Welding wire arrives at the robot's feeder through a heavy conduit that ends in a quick coupling. Something has to hold that coupling in line with the feeder's inlet.

Set the datum on the feeder plate's top, below the inlet's mouth. The wire runs 137 mm above it. The plate has two M5 threads 29 mm behind the inlet, 12 mm either side of the wire's line, and it ends 63 mm behind the inlet.

The coupling has an M16 thread 14 mm long, a 26 mm collar that bears from behind, and a nut 4 mm thick. Leave at least 75 mm between the thread's end and the inlet, so that a welder can get his fingers in to thread the wire.

The conduit can tug with 100 N in any direction at the coupling's tail, 100 mm behind the collar's face. 1,200 a year.

An upright that stood on the plate would put the coupling's thread within 50 mm of the inlet. The welder needs 75, so the bracket has to step out past the plate's end. A laser-cut strip with three bends does that in one piece: foot, upright, a step to the rear, and a second upright for the coupling. It is mild steel, painted.

The coupling bears 99 mm behind the inlet, which leaves 85 mm of open wire. Its 16.5 mm hole is 137 mm above the plate, on the wire's line.

The strip is 44 mm wide and 5 thick. A 100 N pull at the coupling's tail has a lever of up to 218 mm to the foot's screws, where the holes leave 33 mm of width: 100 × 218 / (33 × 5² / 6) = 159 MPa, two thirds of the steel's yield. The thread still has its full 4 mm of nut after passing the 5 mm sheet. Two 5.5 mm holes in the foot take the M5 screws.

CAD program (FreeCAD, mm):

```python
"""Hose bracket. The origin lies on the feeder plate's top, below the wire's line and 17 mm behind the inlet's mouth; X runs to the rear, Z up."""

import FreeCAD as App
import Part
from FreeCAD import Vector

CLEAR = {3: 3.4, 4: 4.5, 5: 5.5, 6: 6.6, 8: 9, 10: 11, 12: 13.5}

FEED_AXIS = 121
FEED_ROLL_R = 16
WIRE_Z = FEED_AXIS + FEED_ROLL_R
HOSE_SCREW_ALONG, HOSE_SCREW_SIDES = 12, (-12, 12)
HOSE_HOLE_D = 16.5

thickness = 5
width = 44
flats = (36, 80, 21, 77)
radius = 5  # inside the bends
corner = 4
outer = radius + thickness
half = width / 2


def point(x, z):
    return Vector(x, -half, z)


def bend(start, end, pivot):
    """The quarter circle about pivot from start to end."""
    middle = (start - pivot) + (end - pivot)
    middle.normalize()
    return Part.Arc(start, pivot + middle * (start - pivot).Length, end).toShape()


# The pivots of the three bends
x1, z1 = flats[0], outer
x2, z2 = x1 + outer + radius, z1 + flats[1]
x3, z3 = x2 + flats[2], z2 + radius + outer
rear, top = x3 + outer, z3 + flats[3]
pivot1, pivot2, pivot3 = point(x1, z1), point(x2, z2), point(x3, z3)

# The underside from the front to the top end, then back along the upper side
under = [
    point(0, 0),
    point(x1, 0),
    point(x1 + outer, z1),
    point(x2 - radius, z2),
    point(x2, z2 + radius),
    point(x3, z3 - outer),
    point(rear, z3),
    point(rear, top),
]
upper = [
    point(rear - thickness, top),
    point(x3 + radius, z3),
    point(x3, z3 - radius),
    point(x2, z2 + outer),
    point(x2 - outer, z2),
    point(x1 + radius, z1),
    point(x1, z1 - radius),
    point(0, thickness),
]
edges = []
for side, pivots in ((under, (pivot1, pivot2, pivot3)), (upper, (pivot3, pivot2, pivot1))):
    for k, pivot in enumerate(pivots):
        edges.append(Part.LineSegment(side[2 * k], side[2 * k + 1]).toShape())
        edges.append(bend(side[2 * k + 1], side[2 * k + 2], pivot))
    edges.append(Part.LineSegment(side[6], side[7]).toShape())
    edges.append(Part.LineSegment(side[7], upper[0] if side is under else under[0]).toShape())

strip = Part.Face(Part.Wire(edges)).extrude(Vector(0, width, 0))

# Round corners at both ends of the strip
ends = [
    e
    for e in strip.Edges
    if abs(e.Length - thickness) < 0.01 and (e.CenterOfMass.x < 0.01 or e.CenterOfMass.z > top - 0.01)
]
strip = strip.makeFillet(corner, ends)

holes = [Part.makeCylinder(HOSE_HOLE_D / 2, thickness + 2, Vector(rear - thickness - 1, 0, WIRE_Z), Vector(1, 0, 0))]
for y in HOSE_SCREW_SIDES:
    holes.append(Part.makeCylinder(CLEAR[5] / 2, thickness + 2, Vector(HOSE_SCREW_ALONG, y, -1)))

result = strip.cut(holes)
Part.show(result)
```
